A robot arm stands on four posts on a moving carriage. I need the part between posts and carriage, 150 a year.

Centre of the posts = 0,0; y runs along the track.

- Posts: 100 mm square steel tube, centred on ±145, ±145.
- Carriage plate: M12 threads at x = ±50 and ±165, y = ±230. Two 12 mm pins stand up at (108, 230) and (−108, −230); they set the arm's position.
- An oil fitting, 12 mm across and 17 mm high, stands on the carriage at (47, −156.5), with its line.
- A gearbox plate begins at y = −257, and a drag chain passes at x = −240.

Running into the track's end buffers tips the arm with up to 11 kN m along the track. The arm's zeros depend on this part lying flat. Workshop air, splashes.

Flatness under a welded riser is the real demand. The plate is S235, laser-cut from 20 mm, welded to the posts, stress-relieved, and only then faced to 17 mm. The pin holes are reamed at that stage too, since welding would move them.

It measures 400 × 510 mm. That leaves 5 mm outside the posts for a weld and places the bolts beyond them, where a key reaches, while staying 2 mm short of the gearbox plate. Eight 13.5 mm holes take the M12 bolts. In a crash each bolt of one row sees 11,000 / 0.46 / 4 = 6 kN.

An 8 mm hole under each post vents the tube during welding. A 20 mm hole clears the oil fitting. Both faces have a 0.5 mm chamfer round the outside.

The model, in build123d:

```python
"""Riser foot."""

import math
from collections import namedtuple
from build123d import *

AXES = {"+X": Vector(1, 0, 0), "-X": Vector(-1, 0, 0), "+Y": Vector(0, 1, 0), "-Y": Vector(0, -1, 0), "+Z": Vector(0, 0, 1), "-Z": Vector(0, 0, -1)}
PITCH = {3: 0.5, 4: 0.7, 5: 0.8, 6: 1, 8: 1.25, 10: 1.5, 12: 1.75, 16: 2, 20: 2.5}
CLEAR = {3: 3.4, 4: 4.5, 5: 5.5, 6: 6.6, 8: 9, 10: 11, 12: 13.5, 16: 18}
PLATE_EDGE = 0.5
Holes = namedtuple("Holes", "axis points d depth kind pitch", defaults=("drill", None))


def direction(axis):
    """An axis by its name, or any other way."""
    return AXES[axis] if isinstance(axis, str) else Vector(axis).normalized()


def facing(axis, at=(0, 0, 0)):
    """The plane through a point that looks along an axis."""
    return Plane(at, x_dir=(0, 1, 0) if axis in ("+X", "-X") else (1, 0, 0) if axis in AXES else None, z_dir=direction(axis))


def both(size):
    return (-size, size)


def tap_drill(holes):
    return round(holes.d - (holes.pitch or PITCH[holes.d]) + 1e-6, 1)


def drilled_depth(holes):
    return holes.depth + (2 * (holes.pitch or PITCH[holes.d]) if holes.kind == "tap" else 0)


Gear = namedtuple("Gear", "module teeth width")
PINION = Gear(2, 30, 22)
FELT_GEAR = Gear(2, 18, 20)


def pitch_r(gear):
    return gear.module * gear.teeth / 2


DRIVE_X, DRIVE_Y = 35, -345
RACK_X = DRIVE_X + pitch_r(PINION)
RISER_W = 400
RISER_L = 510
RISER_FOOT_T = 17
RISER_TOP_T = 22
POST_AT = 145
DOWEL_D = 12


def outline(corners, plane=Plane.XY):
    """A face through (u, v) or (u, v, corner radius)."""
    face = Face(Wire.make_polygon([c[:2] for c in corners]))
    for c in corners:
        if len(c) > 2:
            face = face.fillet_2d(c[2], [face.vertices().sort_by_distance((*c[:2], 0))[0]])
    return plane * (face if face.normal_at().Z > 0 else -face)


def oblong(u, v, r=0, plane=Plane.XY):
    """A rectangle between two sizes each way, with round corners."""
    return outline(corners_of(u, v, r), plane)


def spun(corners):
    return Solid.revolve(outline(corners, Plane.XZ), 360, Axis.Z)


def corners_of(u, v, r=0):
    return [(a, b, r)[:3 if r else 2] for a, b in ((u[0], v[0]), (u[1], v[0]), (u[1], v[1]), (u[0], v[1]))]


def drill(*groups):
    """Threads are plain, at their major diameter; a blind one is drilled two pitches deeper. A blind reamed hole ends in the drill's point."""
    tools = []
    for g in groups:
        steps = [(g.d / 2, -g.depth), (tap_drill(g) / 2, -g.depth), (tap_drill(g) / 2, -drilled_depth(g))] if g.kind == "tap" else [(g.d / 2, -g.depth)]
        tool = spun([(0, 0), (g.d / 2, 0), *steps, (0, steps[-1][1] - 0.3 * g.d * (g.kind == "ream"))])
        tools += [facing(g.axis, p).location * tool for p in g.points]
    add(tools, mode=Mode.SUBTRACT)


def break_plate(p):
    """Chamfers both faces of a flat blank."""
    chamfer(p.faces().filter_by(Plane.XY).edges(), PLATE_EDGE)


VENT = 8
RISER_BOLTS_AT = [(x, y) for x in (*both(165), *both(50)) for y in both(RISER_L / 2 - 25)]
RISER_DOWELS_AT = [(108, RISER_L / 2 - 25), (-108, -RISER_L / 2 + 25)]
OIL_WAY = (RACK_X - pitch_r(FELT_GEAR), DRIVE_Y + 30 * math.pi * PINION.module)
RISER_FOOT_HOLES = [Holes("+Z", [(*q, RISER_FOOT_T) for q in RISER_BOLTS_AT], CLEAR[12], RISER_FOOT_T), Holes("+Z", [(*OIL_WAY, RISER_FOOT_T)], 20, RISER_FOOT_T),
                    Holes("-Z", [(*q, 0) for q in RISER_DOWELS_AT], DOWEL_D, RISER_FOOT_T, "ream through")]
POSTS_AT = [(x, y) for x in both(POST_AT) for y in both(POST_AT)]
RISER_FOOT_VENTS, RISER_TOP_VENTS = (Holes("+Z", [(*q, z) for q in POSTS_AT], VENT, t) for z, t in ((RISER_FOOT_T, RISER_FOOT_T), (0, RISER_TOP_T)))  # for welding; tie rods hold it by them on the mill


def riser_foot_blank():
    return oblong(both(RISER_W / 2), both(RISER_L / 2), 5)


with BuildPart() as p:
    extrude(riser_foot_blank(), RISER_FOOT_T)
    break_plate(p)
    drill(RISER_FOOT_VENTS, *RISER_FOOT_HOLES)

result = p.part
```
